On a drone's hub, tube clamps are tightened from the belly, and their lock nuts lie on the upper plate where no spanner reaches later. This part holds the nuts of one clamp.
- Datum: the clamp's middle, on the plate's top face; y runs across the tube.
- M3 screws come up at y = ±12.5, and in half of the clamps at y = 0 too. The nuts are 5.5 mm across flats, with a hexagon 2.4 high and a round nylon collar of 5.1 above it.
- Two 3 mm pegs stand 2.4 mm proud at y = ±6.25. Their distance can be 0.3 mm off either way.
- The nuts must neither turn nor lift while a screw cuts into the collar and is drawn 0.2 N m beyond that drag.
- 360 a year.

A nut must be stopped in two ways: flats against turning, a roof against lifting. Three hexagonal pockets 5.5 mm across flats and 2.5 deep open downward. Above each, 0.9 mm of roof has a round hole of 5.4 mm: the 5.1 collar passes, the hexagon's corners don't.

Sintered PA12 makes pocket and roof in one piece without a tool. The body is a round-ended bar 35 x 10 x 3.4 mm, which leaves 1.8 mm of wall beside the nuts' corners.

The pegs place it, and epoxy holds it down on the plate. One enters a round hole of 3.3. The other enters a slot of 3.3 x 4.1 that points at the first, so it sets the angle and still accepts the scatter in their distance.

The model, in CadQuery:

```python
"""Nut saddle. Cages a clamp's lock nuts on the upper plate, so that its screws are worked from the belly alone"""

import math

import cadquery as cq

NUT_FLATS = 5.5
NUT_H = 2.4
CLAMP_PITCH = 25
CLAMP_SIZE = (10, 33)
PEG_D, PEG_PLAY, SADDLE_ROOF = 3, 0.3, 1
SLOT_TRAVEL = 0.8  # between two sintered pieces, one peg locates in a round hole and the second clocks in a slot that points at the first


def clamp_pegs():
    return [(0, side * CLAMP_PITCH / 4) for side in (-1, 1)]


locating, clocking = clamp_pegs()
saddle = (
    cq.Workplane("XY")
    .slot2D(CLAMP_PITCH + CLAMP_SIZE[0], CLAMP_SIZE[0], 90)
    .rarray(1, CLAMP_PITCH / 2, 1, 3)
    .circle((NUT_FLATS - 0.1) / 2)
    .pushPoints([locating])
    .circle((PEG_D + PEG_PLAY) / 2)
    .pushPoints([clocking])
    .slot2D(SLOT_TRAVEL + PEG_D + PEG_PLAY, PEG_D + PEG_PLAY, 90)
    .extrude(NUT_H + SADDLE_ROOF)
)
nuts = (
    cq.Workplane("XY")
    .rarray(1, CLAMP_PITCH / 2, 1, 3)
    .polygon(6, NUT_FLATS / math.cos(math.pi / 6))
    .extrude(NUT_H + 0.1)
)

result = saddle.cut(nuts)
```
